Pilots strap a 0.9 kg battery onto the top plate of a quadcopter. It must not slide, and it must not sit on the screw heads. Design what goes between them.

Datum: body centre on the plate's upper face, x left, y aft. The plate is flat and 27 mm wide from y = −29 to 25, and wider behind that. Button heads, 5.7 mm across and 1.65 mm high, stand at (±12, ±36). A window in the plate begins at about y = 41 and must stay open.

At 3 g the battery presses with 27 N, and the straps add their own pull. Sun and dust. 10,000 a year, as cheap as possible.

EPDM grips the pack and stands sunlight. In flat sheet it can be cut in one stroke of a steel-rule die, outline and windows together, which suits the price and 10,000 a year.

The thickness is 3 mm, so the pack rides 1.35 mm above the 1.65 mm screw heads. The pad is 23 mm wide, which leaves 2 mm of plate on either side at the narrow part, and adhesive holds it down. It ends at y = 32, about 1 mm short of the rear screw heads and well before the window.

The front edge is slanted, and six windows of 6 by 8.5 mm lie in two columns with their ends at the same slant. About 820 mm² of rubber remains, so 27 N presses at 0.03 MPa and the pad hardly sinks. All corners are rounded by 1 or 2 mm.

CAD program (build123d, mm):

```python
"""Battery pad."""

from build123d import *

PAD_T, PAD_W, PAD_FROM, PAD_TO, PAD_SLANT = 3, 23, -27, 32, 20  # a pack that is strapped down over it stays clear of the screw heads
PAD_WINDOW, PAD_PITCH, PAD_ROWS, PAD_COLUMNS = (6, 8.5), 13, 3, [(-5, -8), (5, -4)]


def outline(corners):
    """A face through (x, y, corner radius)."""
    with BuildSketch() as shape:
        Polygon(*[c[:2] for c in corners], align=None)
        for x, y, r in corners:
            if r:
                fillet(shape.vertices().sort_by_distance((x, y, 0))[0], r)
    face = shape.face()
    return face if face.normal_at().Z > 0 else -face


def pad_window(x, y):
    """Its ends slant like the pad's front edge."""
    w, l = PAD_WINDOW
    return [(x + i * w / 2, y + j * l / 2 + i * w / 2 * PAD_SLANT / PAD_W, 1) for i, j in ((-1, -1), (1, -1), (1, 1), (-1, 1))]


PAD_EDGE = [(-PAD_W / 2, PAD_FROM, 1), (PAD_W / 2, PAD_FROM + PAD_SLANT, 2), (PAD_W / 2, PAD_TO, 2), (-PAD_W / 2, PAD_TO, 2)]
PAD_WINDOWS = [pad_window(x, y + k * PAD_PITCH) for x, y in PAD_COLUMNS for k in range(PAD_ROWS)]

with BuildPart() as pad:
    with BuildSketch():
        add(outline(PAD_EDGE))
        for window in PAD_WINDOWS:
            add(outline(window), mode=Mode.SUBTRACT)
    extrude(amount=PAD_T)

result = pad.part
```
